Under the tail of a cleaning drone, two cameras look down and measure height together. This part holds them and shields them from spray.

Datum: the flat belly skin at z = 0, midway between the cameras; x across, y rearward. With the drone on level ground, the skin slopes down toward the tail by 11°.
- Cameras: 13 mm diameter, 14 mm long, at x = ±17, y = 0, lens down, lead out of the back. The leads pass up through a 40 x 12 mm opening centred on y = -2.
- Belly: four round pilots, 6 mm diameter and 2 mm high, at x ±25, y ±15, each with a blind 1.7 mm hole, 5.2 mm deep. The pilots' places can be off by 0.35 mm along their diagonal, your own part's scatter included.

The cameras are calibrated after fitting but mustn't shift later. Reach no lower than z = -30. Water that gets in must get out. 100 a year.

The pilots' scatter settles the mounting. Four round seats of 6.4 mm would leave 0.4 mm of room along the diagonal, hardly more than the scatter, so only one is round. The opposite one is a 6.4 x 7 mm slot along the diagonal, which stops turning and gives the pilots 0.2 + 0.5 = 0.7 mm of room. The screws have only 0.3 mm each way in their holes, so 0.2 + 0.3 = 0.5 mm of it can be used, against 0.35. The other two recesses are 7 mm and stand free.

Four 2.2 mm tapping screws go through 2.8 mm holes in 10 mm bosses and clamp the cover once it is placed.

It is printed in PA12 powder: at 100 a year no mould pays. A 62 x 42 x 2 mm flange carries a rounded pod, 55 x 21 mm, down to z = -24. Each camera is bonded in a 13.2 mm bore in a 19 mm boss, slightly sunk behind a widened mouth, with an 8 mm hole for its lead. A 3 mm hole at the rear of the floor, its low side, drains the pod.

The part in CadQuery (millimetres):

```python
"""Belly cover. A pod for the downward stereo pair, with a drain hole"""

import math
import cadquery as cq

KEY_X = 17
CAMERA_D, CAMERA_L = 13, 14
BELLY_W = 62
BELLY_L = 42
BELLY_H = 24
BELLY_SCREWS = [(x, y) for x in (-25, 25) for y in (-15, 15)]
BELLY_SEAT = 6.4
BELLY_RELIEF = 7
BELLY_HOLE = 2.8

SIDES = (1, -1)


def camera_seat(x):
    profile = [(0, 8), (CAMERA_D + 2, 8), (CAMERA_D + 2, 1), (CAMERA_D + 0.2, -0.8), (CAMERA_D + 0.2, -CAMERA_L - 1), (8, -CAMERA_L - 1), (8, -CAMERA_L - 6), (0, -CAMERA_L - 6)]
    return (
        cq.Workplane("XZ")
        .polyline([(d / 2, -BELLY_H - z) for d, z in profile])
        .close()
        .revolve(360, (0, 0, 0), (0, 1, 0))
        .translate((x, 0, 0))
    )


seat, *free, slot = BELLY_SCREWS
slot_angle = math.degrees(math.atan2(slot[1] - seat[1], slot[0] - seat[0]))
top = cq.Workplane("XY")
bottom = cq.Workplane("XY", origin=(0, 0, -BELLY_H))

cover = (
    top.rect(BELLY_W, BELLY_L).extrude(-2)
    .edges("|Z").fillet(4)
    .union(top.slot2D(2 * KEY_X + 21, 21).extrude(-BELLY_H))
    .cut(top.slot2D(2 * KEY_X + 18, 18).extrude(2 - BELLY_H))
    .union(bottom.pushPoints([(s * KEY_X, 0) for s in SIDES]).circle(19 / 2).extrude(CAMERA_L + 3))
    .union(top.pushPoints(BELLY_SCREWS).circle(10 / 2).extrude(-4))
    .cut(top.pushPoints([seat]).circle(BELLY_SEAT / 2).extrude(-2))
    .cut(top.pushPoints([slot]).slot2D(BELLY_RELIEF, BELLY_SEAT, slot_angle).extrude(-2))
    .cut(top.pushPoints(free).circle(BELLY_RELIEF / 2).extrude(-2))
    .cut(top.pushPoints(BELLY_SCREWS).circle(BELLY_HOLE / 2).extrude(-4))
    .cut(bottom.pushPoints([(0, 7)]).circle(3 / 2).extrude(2))
)
for s in SIDES:
    cover = cover.cut(camera_seat(s * KEY_X))

result = cover
```
